Each end of a motor's stator stack needs a piece that keeps the winding off the iron and in its place. The stack has a 35 mm bore and twelve teeth 5 mm wide, with slots from radius 19 to 29.5 mm and slot mouths of 2.2 mm. Three 2 mm holes, evenly spaced on a 62 mm circle and each in line with a tooth, are free for location. Slot liners, and the wedges that shut the slots' mouths after winding, stand 2.5 mm out of the iron and must pass through. The coils lie between radii 20.5 and 28.7 mm and build up to 3.9 mm high over the liners' ends. A 34 mm rotor turns inside, and the housing around has a 66 mm bore. The supply is 200 V, with 2.5 mm of creepage wanted, and the winding is class B, 130 °C. At two per motor, 6,000 are needed a year.

Creepage settles the thickness: 2.5 mm, level with the ends of the liners. The twelve slots repeat the iron's outline, so the liners slide straight through. Glass-filled, flame-retardant PBT suits the heat and moulds these thin walls in a plain two-plate tool.

The wire would slip off the teeth at both ends without a stop. Each tooth therefore has an inner wall 7 mm wide and 1.2 mm thick, and one continuous fence runs round the outside from a radius of about 31 mm. Both stand 4 mm high, just over the 3.9 mm of winding, and have 1° of draft.

The bore is 35.4 mm, set back 0.2 mm from the iron all round, so the plastic never stands nearer the rotor than the teeth. The 64.4 mm outside leaves 0.8 mm to the housing. Three 1.8 mm pegs hold the ring in line with the slots during winding.

CAD program (CadQuery, mm):

```python
"""Insulator. z = 0 lies on the end of the stack."""

import math
import cadquery as cq

DRAFT_PLASTIC = 1
STATOR_BORE = 35
TEETH, TOOTH_W, SHOE_R, YOKE_R, MOUTH_W, SLOT_R = 12, 5, 19, 29.5, 2.2, 0.8
PEG_PCD = 62
PEG_D = 1.8
PEG_L = 2.5
INSULATOR_T, INSULATOR_D, INSULATOR_BORE = 2.5, 64.4, 35.4  # liners and wedges stand as far out of the iron: 2.5 of creepage
GUARD_T, GUARD_W, GUARD_H, FENCE_D = 1.2, 7, 4, 61.8  # walls that keep the end turns


def tan(degrees):
    return math.tan(math.radians(degrees))


def polar(r, degrees):
    return (r * math.cos(math.radians(degrees)), r * math.sin(math.radians(degrees)))


def turned(point, degrees):
    """The point (x, y), turned about the origin."""
    c, s = polar(1, degrees)
    return (point[0] * c - point[1] * s, point[0] * s + point[1] * c)


PEGS = [polar(PEG_PCD / 2, 120 * k) for k in range(3)]
HALF_PITCH = 180 / TEETH


def on_tooth(along, across):
    """A point beside the tooth below a slot whose middle is the x axis."""
    return turned((along, across), -HALF_PITCH)


def both_sides(half, *middle):
    return [*half, *middle, *[(x, -y) for x, y in reversed(half)]]


def slot_outline():
    shoe, yoke = on_tooth(SHOE_R, TOOTH_W / 2), on_tooth(YOKE_R, TOOTH_W / 2)
    bottom = (YOKE_R / math.cos(math.radians(HALF_PITCH)), 0)
    tip = on_tooth(SHOE_R, SHOE_R * tan(HALF_PITCH) - MOUTH_W / 2 / math.cos(math.radians(HALF_PITCH)))
    return both_sides([(STATOR_BORE / 2 - 1, -MOUTH_W / 2), tip, shoe, yoke], bottom)


# the corners of the mouth stay sharp
slot = (
    cq.Workplane("XY")
    .polyline(slot_outline())
    .close()
    .extrude(INSULATOR_T)
    .edges("|Z")
    .filter(lambda e: abs(abs(e.Center().y) - MOUTH_W / 2) > 0.01)
    .fillet(SLOT_R)
)

lean = GUARD_H * tan(DRAFT_PLASTIC)
fence, rim, top = FENCE_D / 2, INSULATOR_D / 2, INSULATOR_T + GUARD_H

insulator = cq.Workplane("XY").circle(INSULATOR_D / 2).circle(INSULATOR_BORE / 2).extrude(INSULATOR_T)
for k in range(TEETH):
    insulator = insulator.cut(slot.rotate((0, 0, 0), (0, 0, 1), HALF_PITCH + 360 / TEETH * k))

guards = (
    cq.Workplane("XY", origin=(0, 0, INSULATOR_T))
    .polarArray(SHOE_R - GUARD_T / 2, 0, 360, TEETH)
    .rect(GUARD_T, GUARD_W)
    .extrude(GUARD_H, taper=DRAFT_PLASTIC)
)
outer_wall = (
    cq.Workplane("XZ")
    .polyline([(fence - 0.2, 0), (fence - 0.2, INSULATOR_T), (fence, INSULATOR_T + 0.2), (fence + lean, top), (rim - lean, top), (rim, INSULATOR_T), (rim, 0)])
    .close()
    .revolve(360, (0, 0, 0), (0, 1, 0))
)
peg = cq.Solid.makeCone(PEG_D / 2 - 0.1, PEG_D / 2, PEG_L, cq.Vector(0, 0, -PEG_L), cq.Vector(0, 0, 1))
pegs = cq.Workplane("XY").pushPoints(PEGS).eachpoint(lambda loc: peg.moved(loc))

result = insulator.union(guards).union(outer_wall).union(pegs)
```
